Please design the plate on which a painting robot's pedestal stands. The datum is the plate's centre at floor level.

- Below: a concrete booth floor with eight M16 anchors at (±240, ±240), (±240, 0) and (0, ±240) mm. They are drilled on site, so expect each up to 2 mm off. Their washers are 30 mm across.
- Above: a square steel column, 380 mm outside, walls 6 mm, centred and permanently joined to the plate.
- Load: 221 kg in all, and an overturning moment of 2.1 kN m in any direction when the arm stops hard. Rocking shows at the spray gun, so stiffness counts.
- Room: a 620 mm square.
- Solvent and overspray get everywhere, and fitters handle the plate's rim.

We need 200 a year.

A hard stop pulls on one row of three anchors: 2.1 kN m / 0.48 m = 4.4 kN. The row stands 50 mm outside the column, so the plate bends with 220 N m along the wall.

I take S235, which welds readily to the column, 20 mm thick. Over the column's 380 mm width the stress is 220 N m / 25.3 cm³ = 9 MPa. Strength would allow less, but half the thickness would bend eight times as far, and that movement reaches the gun.

The plate is 560 mm square, which leaves 40 mm from each outer row of anchors to the edge and stays inside the room given. The holes are 20 mm, so an M16 anchor may stand 2 mm off in any direction and its washer still covers the hole.

Laser cutting makes outline and holes in one pass. The rim is then chamfered 0.4 mm on both faces for the fitters' hands; the round holes stay as cut. Paint follows after welding, so that it also covers the seams.

The part in CadQuery (millimetres):

```python
"""Foot plate."""

import cadquery as cq

EDGE_BREAK = 0.4  # on the cut edges that a hand meets
CENTRE = (0, 0)

FOOT_HALF = 280
PLATE_T = 20
ANCHOR_AT = 240
ANCHOR_HOLE = 20
ANCHORS = [
    (x, y)
    for x in (-ANCHOR_AT, 0, ANCHOR_AT)
    for y in (-ANCHOR_AT, 0, ANCHOR_AT)
    if (x, y) != CENTRE
]

# A plate with its rim broken on both faces; round holes stay as cut.
result = (
    cq.Workplane("XY")
    .box(2 * FOOT_HALF, 2 * FOOT_HALF, PLATE_T, centered=(True, True, False))
    .edges("|Z")
    .fillet(3)
    .faces("|Z")
    .edges()
    .chamfer(EDGE_BREAK)
    .faces(">Z")
    .workplane(origin=(0, 0, PLATE_T))
    .pushPoints(ANCHORS)
    .hole(ANCHOR_HOLE)
)
```
